In a robot's wrist, a short shaft takes torque from a mitre gear inside to a spur gear outside. Each robot has two, so we need 3,000 a year.

Zero is the mitre gears' common apex; measure outward along the shaft.
- mitre gear: module 2.5, 18 teeth, 10 mm face, bore 15, back at 32, then a 0.5 mm shim
- ball bearings 15 × 32 × 9, from 32.5 to 41.5 and from 75 to 84, in one housing
- shaft seal 19 × 27 × 4, from 67 to 71
- spur gear: module 2, 28 teeth, bore 15, hub from 85.3 to 111, teeth from 88 to 104

Past 116 mm a cover closes the room. Both gears have keyways for 5 mm parallel keys. Nothing supports the shaft beyond the second bearing, and both gears must stay in place along it.

The peak torque is 20 N m, reversing, at up to 5,500 rpm, in oil.

Bores and bearings fix most diameters at 15 mm, so the question is whether 15 mm is enough. At 20 N m the spur gear's tooth force is 20 / 0.028 = 714 N, or 760 N with its radial part. It acts 11.5 mm beyond the clip groove next to the outer bearing, where the shaft is only Ø14.3. There it bends by about 30 MPa and shears by 35. The key seats leave at least Ø12, which shears by 59. The mitre gear overhangs too: halfway along its teeth, at a radius of 19 mm, the force is 20 / 0.019 = 1,053 N, and acts 13 mm from the gear's back. There it bends Ø12 by about 80 MPa, which with the shear amounts to 130. Tempered 42CrMo4 bears that, even reversing.

The shaft is turned, hardened and tempered, and then ground on the bearing seats and the seal's track. Tempered steel, at about 30 HRC, is too soft for a seal's lip at 5.5 m/s, so the track is induction-hardened to 55 HRC before it is ground. Between the bearings it is Ø19: this gives each inner ring a shoulder and the seal its track. The bearing seats are 15.01 mm for a tight fit; the gear seats are 14.97, so the gears slide on.

The mitre gear has a 14 mm key; its own thrust presses it on the shim, and retaining compound keeps it there. The spur gear, which overhangs, has one of 22 mm. One circlip groove holds the outer bearing and a second the spur gear. The shaft ends at 114, clear of the cover.

The part in CadQuery (millimetres):

```python
"""Cross shaft."""

import cadquery as cq


def journal(bearing):
    """The seat of an inner ring, k5, with its mean interference. Both fits together take 0.012 of the bearing's C3 clearance, 0.02."""
    return bearing[0] + 0.01


SLIP = 0.03  # off a shaft that slides, or is bonded, into its hub
OVAL_FLOOR = -84
BEARING_SMALL = (15, 32, 9)
CROSS_SEAL = (19, 27, 4)
SMALL_CLIP = (14.3, 1, 2.2, 3.6)
KEY = (5, 14, 3)  # DIN 6885 A 5x5x14: width, length, depth of its seat
LONG_KEY = (5, 22, 3)  # DIN 6885 A 5x5x22
MITRE_6 = (2.5, 18, 10, 15, 32)
SHIM = 0.5  # DIN 988, picked to set each mesh
MITRE_KEY, SIDE_KEY = 24.5, 99
CROSS_IN, CROSS_OUT = MITRE_6[4] + SHIM, -OVAL_FLOOR
SIDE_HUB = 111

START, END = 15, SIDE_HUB + 3
EDGE = 0.5
CLIP_WIDTH = SMALL_CLIP[1] + 0.1

hub_r = (BEARING_SMALL[0] - SLIP) / 2
journal_r = journal(BEARING_SMALL) / 2
collar_r = CROSS_SEAL[0] / 2
clip_r = SMALL_CLIP[0] / 2
collar_in, collar_out = CROSS_IN + BEARING_SMALL[2], CROSS_OUT - BEARING_SMALL[2]

# (radius, z) along the shaft
profile = [
    (0, START),
    (hub_r - EDGE, START),
    (hub_r, START + EDGE),
    (hub_r, CROSS_IN),
    (journal_r, CROSS_IN + 1),  # a taper leads onto a press seat
    (journal_r, collar_in),
    (collar_r - EDGE, collar_in),
    (collar_r, collar_in + EDGE),
    (collar_r, collar_out - EDGE),
    (collar_r - EDGE, collar_out),
    (journal_r, collar_out),
    (journal_r, CROSS_OUT),
    (clip_r, CROSS_OUT),
    (clip_r, CROSS_OUT + CLIP_WIDTH),
    (hub_r, CROSS_OUT + CLIP_WIDTH),
    (hub_r, SIDE_HUB),
    (clip_r, SIDE_HUB),
    (clip_r, SIDE_HUB + CLIP_WIDTH),
    (hub_r, SIDE_HUB + CLIP_WIDTH),
    (hub_r, END - EDGE),
    (hub_r - EDGE, END),
    (0, END),
]


def key_seat(d, z, key):
    """A key seat, milled from +X."""
    width, length, depth = key
    return (
        cq.Workplane("YZ", origin=(d / 2 - depth, 0, z))
        .slot2D(length, width, 90)
        .extrude(depth + 0.5)
    )


result = (
    cq.Workplane("YZ")
    .polyline(profile)
    .close()
    .revolve(360, (0, 0), (0, 1))
    .cut(key_seat(BEARING_SMALL[0], MITRE_KEY, KEY))
    .cut(key_seat(BEARING_SMALL[0], SIDE_KEY, LONG_KEY))
)
```
